Behind a drafting table stand, two diagonal members cross to stop the frame from leaning sideways. Design one piece that serves as both.

- They fix to the rear edges of two vertical posts, each 18 mm thick, with centre lines 684 mm apart. The rear edges lie in one plane.
- The fixing points are 243 and 527 mm above the floor on each post, so each member rises at 22.5 degrees and the two cross at 45 degrees, midway. Each point has a 2.5 mm pilot for a 3.5 x 32 mm pan-head tapping screw.
- Outside each post an upright slides up and down, its rear edge 2.5 mm in front of the posts' rear edges.
- A sideways push on the stand puts 76 N along each member, one in tension and one in compression.
- Both must lie flat against the posts at both ends.

Quantity: 6,000 a year, for indoor use.

To lie flat at all four ends, the two members must cross within one thickness. Each is therefore halved at the middle: a notch 5 mm deep and 15.2 mm wide, cut at 45 degrees, takes the other piece, and the joint is glued. Turning one piece over makes the pair.

The section is 15 x 10 mm beech. Leaving out the notch, which the glued joint fills, and any support at the crossing, a 740 mm strip of it buckles at π² x 12,000 x 1,250/740² = 270 N, against 76 N.

The screw holes are 740.4 mm apart. Near an end the danger is the screw splitting out along the grain, so the strip runs on to 790 mm and leaves 25 mm, seven screw diameters, beyond each hole. That extra length passes behind the upright with 2.5 mm to spare. The holes are plain, 3.8 mm, because a countersunk head would wedge so thin a strip apart.

It is sawn from moulded strip, halved on the router and drilled in a jig.

The part in FreeCAD (millimetres):

```python
"""Brace. Lies along x, the floor of its halving on z = 0. One piece serves twice."""

import FreeCAD as App
import Part
from FreeCAD import Vector
from math import hypot, radians, tan

BOARD = 18  # thickness of feet, posts and uprights
POST_X = 333  # the post's inner face, from the middle of the stand
POST_MID_X = POST_X + BOARD / 2
BRACE_W = 15
BRACE_T = 10
BRACE_R = 1
BRACE_ANGLE = 22.5
BRACE_RISE = POST_MID_X * tan(radians(BRACE_ANGLE))
BRACE_SCREW_AT = hypot(POST_MID_X, BRACE_RISE)
BRACE_L = 790  # runs on behind the upright, so that seven diameters of wood lie beyond each screw
HALVING_W = BRACE_W + 0.2
BRACE_SCREW = (3.5, 32)  # countersunk wood screw: diameter, length
CLEARANCE = {BRACE_SCREW: 3.8}

halving = Part.makeBox(4 * BRACE_W, HALVING_W, BRACE_T, Vector(-2 * BRACE_W, -HALVING_W / 2, 0))
halving.rotate(Vector(0, 0, 0), Vector(0, 0, 1), -2 * BRACE_ANGLE)

brace = Part.makeBox(BRACE_L, BRACE_W, BRACE_T, Vector(-BRACE_L / 2, -BRACE_W / 2, -BRACE_T / 2))
long_edges = [edge for edge in brace.Edges if edge.Length > BRACE_L / 2]
brace = brace.makeFillet(BRACE_R, long_edges)
brace = brace.cut(halving)
for x in (-BRACE_SCREW_AT, BRACE_SCREW_AT):
    hole = Part.makeCylinder(CLEARANCE[BRACE_SCREW] / 2, 2 * BRACE_T, Vector(x, 0, -BRACE_T))
    brace = brace.cut(hole)

result = brace
Part.show(result)
```
